One end of a sweeping roller turns on a ball bearing that stays behind on a removable end plate. We need the hub between the two: it goes into the roller's tube as the plate is put on, by feel.

Measure x along the roller's axis from the robot's centre plane.
- Tube: bore 48, outside 56, end at x 216.5. Inside are two opposed lugs, 5.6 wide, reaching in to radius 20.5, from x 176 to 200. The tube needs 1.5 mm of end play here.
- Bearing 6001 (28 × 12 × 8) at x 200–208, on the 12 mm end of a fixed spigot, which is 17 across behind the bearing and comes from the plate at x 226. A 15 mm washer and a screw hold its inner ring from the inboard side.

The hub carries about 30 N at 1,000 rpm; the drive is at the other end. Dust, and air from dry to humid. 3,000 a year.

The bearing's outer ring must stay tight in this hub through dry and damp seasons. Glass-filled nylon would take up water and grow, so the hub is moulded in glass-filled PBT, and the seat is bored afterwards to 27.92 mm. That gives a press of 0.08 on the 28 mm ring, which a drafted moulded hole could not.

The plug is 42 mm long. It enters with 0.5 mm of room all round and closes to 0.15 near the rim, so it starts easily and then centres the tube. Two slots, 6.6 mm wide, take the lugs, so hub and tube turn together. A rim 56 mm across stands at x 218, which leaves the 1.5 mm of end play.

Plug and bearing boss are separate thin walls, joined by a 3 mm end wall, so nothing sinks. A 12 mm hole in that wall lets a driver reach the bearing's screw.

CAD program (CadQuery, mm):

```python
"""Idler hub, about z: z here is the brief's x, the distance from the robot's centre plane."""

import math
import cadquery as cq

ROLLER_L = 436
CORE_BORE = 48
HUB_X = 176
HUB_L = 30
IDLER_X = 200  # inner face of the idler's bearing
DRAFT = 0.5


def turned(profile):
    """A body of revolution about z from corners (radius, z)."""
    return cq.Workplane("XZ").polyline(profile).close().revolve(360, (0, 0, 0), (0, 1, 0))


def hub_shell(z0, z1):
    """The outside of the hub: a plug with two walled slots for the roller's lugs, and a rim that meets the tube's end."""
    end, r = ROLLER_L / 2, CORE_BORE / 2
    plug = turned([
        (0, z0), (r - 1.5, z0), (r - 0.5, z0 + 1.5), (r - 0.15, end), (r + 4, end),
        (r + 4, end + 2.5), (r - 2.8, end + 2.5), (r - 3.3, z0 + 3), (0, z0 + 3),
    ])
    base = cq.Workplane("XY", origin=(0, 0, z0))
    # the two slots, opposite each other
    walls = base.pushPoints([(19.75, 0), (-19.75, 0)]).rect(4.5, 11.2).extrude(z1 - z0, taper=DRAFT)
    slots = base.pushPoints([(23, 0), (-23, 0)]).rect(6, 6.6).extrude(z1 - 3 - z0, taper=DRAFT)
    return plug.union(walls).cut(slots)


IDLER_BORE = [(13.96, IDLER_X), (13.96, IDLER_X + 7.5), (14.4, IDLER_X + 8)]

boss = (
    cq.Workplane("XY", origin=(0, 0, HUB_X))
    .circle(32.6 / 2)
    .extrude(IDLER_X + 8 - HUB_X, taper=DRAFT)
)

# through hole, drafted pocket and bearing seat
slope = math.tan(math.radians(DRAFT))
bore = turned([
    (0, HUB_X),
    (6, HUB_X),
    (6, HUB_X + 3),
    (12.8 - (IDLER_X - HUB_X - 2) * slope, HUB_X + 3),
    (12.8 - slope, IDLER_X),
    *IDLER_BORE,
    (0, IDLER_X + 8),
])

result = hub_shell(HUB_X, HUB_X + HUB_L).union(boss).cut(bore)
```
